Fingers tighten the swivel locks of a bench vise with a small bar through each lock screw. Design that bar.

The screw's head is 15.5 mm in diameter and has a 6.8 mm cross hole. The bar slides in it from side to side, so that the user can take a new bite, and it must not come out. A wall of the vise stands 15 mm from the screw's axis. With the bar slid fully out, its short end has to clear that wall, so that the long end can swing through half a turn.

The user pushes with 50 N and needs 2.5 Nm on the screw. The bar should stay straight at twice that. It is used with oily hands, among filings. There are two on every vise, which makes 10,000 a year.

To get 2.5 Nm from 50 N, the hand needs to be 50 mm from the screw's axis. The bar is 68 mm long, and when it is slid out its end is 55 mm away. The short end is then 13 mm from the axis, which clears the wall at 15 mm.

It is 6 mm drawn C45 wire, cut to length and plated. At the side of the head, 50 N at 42 mm gives 2.1 Nm, or 100 MPa, so twice the load is still safe.

Both ends are pinched to 8 mm wide and 4 mm thick, over a length of 4 mm with a 2 mm run-in. They cannot pass the 6.8 mm hole, so they are pinched after the bar is in the screw. This keeps the bar captive without an extra part. The end edges are rounded to 0.8 mm for the fingers.

CAD program (CadQuery, mm):

```python
"""Tommy bar."""

import cadquery as cq

BAR_D = 6
BAR_L = 68
PINCH_W, PINCH_T, PINCH_L, PINCH_RUN, PINCH_R = 8, 4, 4, 2, 0.8

plain = BAR_L / 2 - PINCH_L - PINCH_RUN

run = (
    cq.Workplane("XY", origin=(0, 0, plain))
    .slot2D(BAR_D + 0.02, BAR_D)
    .workplane(offset=PINCH_RUN)
    .slot2D(PINCH_W, PINCH_T)
    .loft()
)
pinch = (
    cq.Workplane("XY", origin=(0, 0, plain + PINCH_RUN))
    .slot2D(PINCH_W, PINCH_T)
    .extrude(PINCH_L)
    .faces(">Z")
    .edges()
    .fillet(PINCH_R)
)
bar = (
    cq.Workplane("XY")
    .circle(BAR_D / 2)
    .extrude(plain)
    .union(run)
    .union(pinch)
    .mirror("XY", union=True)
)

result = bar
```
